Supply cords leave a moving CNC beam along a round wooden rod that sticks out past the beam's end. Two of these parts hold the rod, 203 apart.

What it must fit, measured from the midpoint between two screws on a flat board:
- The screws are M5 x 35, 54 apart up and down the board's slope, with heads 9.5 across. They already hold the board: their lock nuts start 22 below its face and are 6.2 high.
- The rod is 12 in diameter and square to the line of the screws. Its axis lies 26 above the board and 8 up the slope from the midpoint. It will be glued.
- A snagged cord can pull the rod's free end with 10 N, 360 beyond the outer clip. That clip then takes 28 N in any direction across the rod.

The place is indoors and dusty. 2,000 pieces are needed a year.

Since the two screws are there already, the clip shares them and needs no holes of its own in the board. Its foot is 68 long and 5 thick: 5 + 22 + 6.2 = 33.2, so a 35 mm screw still passes through its nut.

From the foot a web tapers up to a ring 20 across. The web starts 21 from the midpoint, just inside the screws' heads. The bore is 12.2, which leaves a thin gap for glue.

A sideways pull of 28 N at 26 above the board gives 728 N mm, or about 13 N on a screw over their 54 spacing. The worst pull slants out from the board and down its slope. The rod's axis is 27 + 8 = 35 from the lower screw, so the upper one then takes 28 × √(35² + 26²) / 54, or about 23 N, which is still little for an M5.

The whole piece is one profile, 14 thick, printed in PLA on its side. The layers then run round the ring and down into the foot, so that a pull on the rod doesn't peel them apart.

The part in FreeCAD (millimetres):

```python
"""Boom clip. Shares two screws of the board, here called the back strut. The origin is midway between them on its face; y down its slope, z out of it."""

import FreeCAD as App
import Part
from FreeCAD import Vector

RIGHT = Vector(1, 0, 0)
BOTH = (1, -1)
M5_HOLE = 5.5
BRACE_T = 14
STRUT_HOLES = 27
BACK_SLOPE = 30
BOOM_D = 12
BOOM_Y = 66
BOOM_Z = 166

BACK_STRUT = App.Placement(Vector(0, 60, 139.5), App.Rotation(RIGHT, -BACK_SLOPE))
FITTING_FOOT = 5  # what shares a strut's screw is so thick under the head of an M5x35


_, y, z = BACK_STRUT.inverse().multVec(Vector(0, BOOM_Y, BOOM_Z))
x = BRACE_T / 2

foot_length = 2 * STRUT_HOLES + 14
foot = Part.makeBox(BRACE_T, foot_length, FITTING_FOOT, Vector(-x, -foot_length / 2, 0))

web_profile = Part.makePolygon([
    Vector(-x, 6 - STRUT_HOLES, FITTING_FOOT),
    Vector(-x, STRUT_HOLES - 6, FITTING_FOOT),
    Vector(-x, y + 7, z),
    Vector(-x, y - 7, z),
    Vector(-x, 6 - STRUT_HOLES, FITTING_FOOT),
])
web = Part.Face(web_profile).extrude(RIGHT * BRACE_T)

ring = Part.makeCylinder(BOOM_D / 2 + 4, BRACE_T, Vector(x, y, z), -RIGHT)
bore = Part.makeCylinder(BOOM_D / 2 + 0.1, BRACE_T + 2, Vector(x + 1, y, z), -RIGHT)
holes = [
    Part.makeCylinder(M5_HOLE / 2, FITTING_FOOT, Vector(0, s * STRUT_HOLES, 0))
    for s in BOTH
]

clip = foot.multiFuse([web, ring]).removeSplitter()
clip = clip.cut([bore] + holes).removeSplitter()

result = clip
Part.show(result)
```
